We need the column of a small air-driven gripper. It carries the hand and splits one air supply three ways. Put z = 0 at its foot, on the hand's axis.

- Below: a hexagonal recess 22.6 mm across flats and 2 mm deep, a flat facing 0°. Three M3 screws enter by 6 mm at 8 mm radius, at 90°, 210° and 330°.
- Above, from z = 59: a 12 mm bore 19 mm deep. Two M4 set screws at z = 64, at 0° and 90°, reach in to 5 mm radius. A 3.2 mm dowel hole, 5 mm deep, sits at 8.7 mm radius, at 270°.
- Air at z = 48: M5 fittings with 3.5 mm threads, outlets at 60°, 180° and 300°, inlet at 0°, seated 11 mm from the axis.
- At 180°: a sensor box held by M3 screws at z = 20 and 36, entering by 6.4 mm, and a 2.7 mm peg, 2.5 mm long, at z = 30.

Pressure is 0.95 bar, and hand and fruit weigh 0.45 kg. Yearly need: 100.

Every fitting needs a flat sealing face at a multiple of 60°, and the recess below is a hexagon. Aluminium hexagon bar, 22 mm across flats, supplies both without milling the sides. It is sawn, turned at the top, drilled, tapped and anodised.

The four ports are M5, 5.5 mm deep, and their 4.2 mm drillings meet on the axis. That makes the whole air gallery, with no long bore to plug.

A 9 mm bore, 40 mm deep from the foot, only saves weight. It ends 5.9 mm below the drillings, so it stays clear of the air, and it leaves a 6.5 mm wall for the box's M3 threads.

The top is an 11.96 mm spigot, 14 mm high. Its groove is 10 mm in diameter and 4.3 mm wide, so the M4 screws sit about 1 mm behind a shoulder and the hand can't slip out. A pressed 3 mm dowel sets the angle.

The model, in build123d:

```python
"""Manifold."""

from build123d import *

FINGERS = 3
PORT_D, PORT_DRILL, PORT_DEPTH = 5, 4.2, 5.5  # M5 x 0.8 air ports
LEAD_IN = 0.5
HUB_Z = 94
HUB_T = 8.5
M3 = 3
M3_DRILL = 2.5
COLUMN_AF = 22
COLUMN_L = 59
SOCKET_DEPTH = 2
COLUMN_Z = HUB_Z + HUB_T - SOCKET_DEPTH
COLUMN_BORE, COLUMN_BORE_DEPTH = 9, 40
BOLT_R = 8
BOLT_START = 90
THREAD_DEPTH = 7
TAP_HOLE_DEPTH = 9
SPIGOT_D, SPIGOT_H, PIN_D, PIN_R, PIN_DEPTH = 12, 14, 3, 8.7, 4
SET_Z = 5
GROOVE_D = 10
GROOVE_W = 4.3
PORT_Z = 48
PORT_ANGLES = [180 + 360 / FINGERS * k for k in range(FINGERS)] + [0]  # one toward each finger, then the inlet
SPIGOT_PLAY = 0.04
PIN_PRESS = 0.01
BOX_Z = 128.5
BOARD_SCREW_Y = 8
BOARD_SCREWS = [(0, BOARD_SCREW_Y), (0, -BOARD_SCREW_Y)]
PEG_Y = 2
PEG_D = 3
PEG_H = 2.5
UP, DOWN = (Align.CENTER, Align.CENTER, Align.MIN), (Align.CENTER, Align.CENTER, Align.MAX)
BOX_PLACE = Location(Plane((-COLUMN_AF / 2, 0, BOX_Z), x_dir=(0, -1, 0), z_dir=(-1, 0, 0)))


def port_place(angle):
    """On the column's face, z out of the port."""
    return Rot(0, 0, angle) * Pos(COLUMN_AF / 2, 0, PORT_Z) * Rot(0, 90, 0)


with BuildPart() as column:
    with BuildSketch():
        RegularPolygon(COLUMN_AF / 2, 6, major_radius=False, rotation=30)
    extrude(amount=COLUMN_L)
    with Locations((0, 0, COLUMN_L)):
        Cylinder((SPIGOT_D - SPIGOT_PLAY) / 2, SPIGOT_H, align=UP)
    chamfer(column.edges().sort_by(Axis.Z)[-1], LEAD_IN)
    with Locations((0, 0, COLUMN_L + SET_Z)):
        Cylinder(SPIGOT_D / 2, GROOVE_W, mode=Mode.SUBTRACT)
        Cylinder(GROOVE_D / 2, GROOVE_W)
    Cylinder(COLUMN_BORE / 2, COLUMN_BORE_DEPTH, align=UP, mode=Mode.SUBTRACT)
    with Locations(Rot(0, 180, 0)):
        with PolarLocations(BOLT_R, 3, BOLT_START):
            Cylinder(M3 / 2, THREAD_DEPTH, align=DOWN, mode=Mode.SUBTRACT)
            Cylinder(M3_DRILL / 2, TAP_HOLE_DEPTH, align=DOWN, mode=Mode.SUBTRACT)
    with Locations((0, -PIN_R, COLUMN_L)):
        Cylinder((PIN_D - PIN_PRESS) / 2, PIN_DEPTH, align=DOWN, mode=Mode.SUBTRACT)
    with Locations(*map(port_place, PORT_ANGLES)):
        Cylinder(PORT_D / 2, PORT_DEPTH, align=DOWN, mode=Mode.SUBTRACT)
        Cylinder(PORT_DRILL / 2, COLUMN_AF / 2, align=DOWN, mode=Mode.SUBTRACT)
    with Locations(Pos(0, 0, -COLUMN_Z) * BOX_PLACE):
        with Locations(*BOARD_SCREWS):  # tapped through into the lightening bore
            Cylinder(M3 / 2, COLUMN_AF / 2, align=DOWN, mode=Mode.SUBTRACT)
        with Locations((0, PEG_Y)):
            Cylinder(PEG_D / 2, PEG_H + 0.5, align=DOWN, mode=Mode.SUBTRACT)

result = column.part
```
